This is the three-legged part of a transformer core. It carries 50 Hz flux through a coil and back round both sides, and plain bars of the same sheet close its open end.

- The coil former's bore is 32.5 wide, 46.5 deep and 47.5 long. The coil and its flanges reach 31.75 mm from the bore's centre.
- The coil works at 0.437 V a turn. Keep flux density at or under 1.4 T, and the whole core's loss under 10 W.
- Four M4 bolts on an 80 x 64 mm rectangle, centred on the coil, clamp the stack. Two pass through this part.
- Sheets are laced in by hand from alternate ends, so supply them in packets of a convenient thickness.
- The finished core must stay within 100 x 85 mm.

Enough for 20,000 cores a year, please.

Flux is 0.437/(4.44 x 50) = 1.97 mWb. A 32 mm tongue and a 46 mm stack, 96% steel, give 1,413 mm² and 1.39 T. Each outer leg carries half the flux, so it is 16 mm wide, as is the back.

The legs are 48 mm long, 0.5 mm more than the former, and the windows are 16 mm wide, so the flanges clear the outer legs by 0.25 mm. The E is 96 x 64 mm; with a 16 mm closing bar the core is 96 x 80.

These proportions waste no strip except the bolt holes: two E sheets stamped face to face leave two openings of 16 x 96 mm, which are the closing bars.

M400-50A sheet, 0.5 mm thick, loses about 3.4 W/kg at this flux, or 7 W in a 2 kg core. Four loose sheets make a 2 mm packet, and 23 packets fill the stack. The 5.5 mm bolt holes sit in the middle of the back, at its corners, and leave 0.75 mm round each bolt.

CAD program (build123d, mm):

```python
"""E laminations."""

from build123d import *

CORE_W = 96
LEG = CORE_W / 6
CORE_H, TONGUE, WINDOW_H = 5 * LEG, 2 * LEG, 3 * LEG
SHEET = 0.5
PACKET = 4 * SHEET  # sheets that go in together from one end
BOLT_X, BOLT_Z, CORE_HOLE = 40, 32, 5.5
UP = (Align.CENTER, Align.MIN)

with BuildPart() as part:
    with BuildSketch():
        with Locations((0, -WINDOW_H / 2)):
            Rectangle(CORE_W, CORE_H - LEG, align=UP)
        with GridLocations(TONGUE + LEG, 0, 2, 1):
            Rectangle(LEG, WINDOW_H, mode=Mode.SUBTRACT)
        with Locations((-BOLT_X, BOLT_Z), (BOLT_X, BOLT_Z)):
            Circle(CORE_HOLE / 2, mode=Mode.SUBTRACT)
    extrude(amount=PACKET / 2, both=True)

result = part.part
```
